Each load stop on a conveyor vehicle is a bar on two upright rods that rise between rollers. This piece guides one rod; 160 a year are wanted.

The rod is 25 mm in diameter and slides 50 mm. It runs in two flanged composite bushes, 28 outside, 21.5 long with a 1.5 flange. The guide is carried by a mild steel box beam, 80 wide, 40 high, 4 wall, with a 38 mm hole through top and bottom.

Heights from the beam's top: the bar comes down to 92, and a spring round the rod needs 45 of that. Below the beam, 60 is free for the guide; the rod alone may go deeper, and ends 93 below the beam when the stop is down. A pallet that hits the bar pushes each rod sideways with 3.65 kN at a height of 162. Leaf dust falls here, and the rod must never jam.

The rod jams or wears if its bushes sit close together, so the barrel uses most of the height there is: 120 mm, 40 above and 40 below the beam. The bush middles are then 100 apart. The upper one takes 3.65 × 232 / 100 = 8.5 kN, or 17 MPa on 25 × 20 mm.

Left open, the upper bush would let leaf dust work in beside the rod and jam it. So a felt ring, 25 × 35 × 3, goes round the rod on the bush's flange, under a 1 mm washer that the spring holds down. That takes 40 + 1.5 + 4 + 45 = 90.5 of the 92 above the beam.

It is turned from S235, which welds to the beam. The upper 80 mm measure 37.8 and slip up through the beam's holes. The lowest 40 mm stay at 40, and that shoulder meets the beam's underside and sets the height before welding.

The wall is 4.9 mm. At the beam's top the bending moment is 8.5 kN × 30 mm = 254 N m, about 69 MPa. Welding would pull a finished bore out of line, so the 28 mm bore for both bushes is finished in one pass afterwards, and masked when the beam is coated. The model shows it finished; the piece is turned with a 26 mm bore, to leave metal for that pass.

Both mouths of the bore get a chamfer of 1.5 mm at 45° in the same setting. A sharp mouth would shave the bush as it is pressed in, and its flange would stand off on the radius beneath it.

The model, in build123d:

```python
"""Stop barrel. Goes up through the beam to its shoulder; welded, and then bored for a bush at each end. z = 0 is the barrel's top, 40 above the beam's top."""

from build123d import *

BEAM_H = 40
BUSH_D = 28
BARREL_OD = 40
BARREL_HOLE = 38
BARREL_H = 120
LEAD_IN = 0.5
BUSH_LEAD_IN = 1.5  # at the bore's mouths; it also clears the radius under a bush's flange


def half_section(*points):
    """Radius and height of each corner, ready to revolve about Z."""
    with BuildSketch(Plane.XZ) as section:
        Polygon(*points, align=None)
    return section.sketch


def stepped(start, *steps, bore=0, edge=LEAD_IN):
    """Half section of a turned piece from its diameters and the heights at which they end; the ends are chamfered, and so is a bore if one is given."""
    outside, z = [], start
    for d, end in steps:
        outside += [(d / 2, z), (d / 2, end)]
        z = end
    (r0, _), (r1, _), r = outside[0], outside[-1], bore / 2
    inside = [(r + edge, z), (r, z - edge), (r, start + edge), (r + edge, start)] if bore else [(0, z), (0, start)]
    return half_section((r0 - edge, start), (r0, start + edge), *outside[1:-1], (r1, z - edge), (r1 - edge, z), *inside)


with BuildPart() as barrel:
    revolve(stepped(-BARREL_H, (BARREL_OD, -(BARREL_H + BEAM_H) / 2), (BARREL_HOLE - 0.2, 0)), Axis.Z)
    Hole(BUSH_D / 2)  # as finished after welding; the piece is turned with a bore of 26
    chamfer(barrel.edges().filter_by(GeomType.CIRCLE).group_by(SortBy.RADIUS)[0], BUSH_LEAD_IN)

result = barrel.part
```
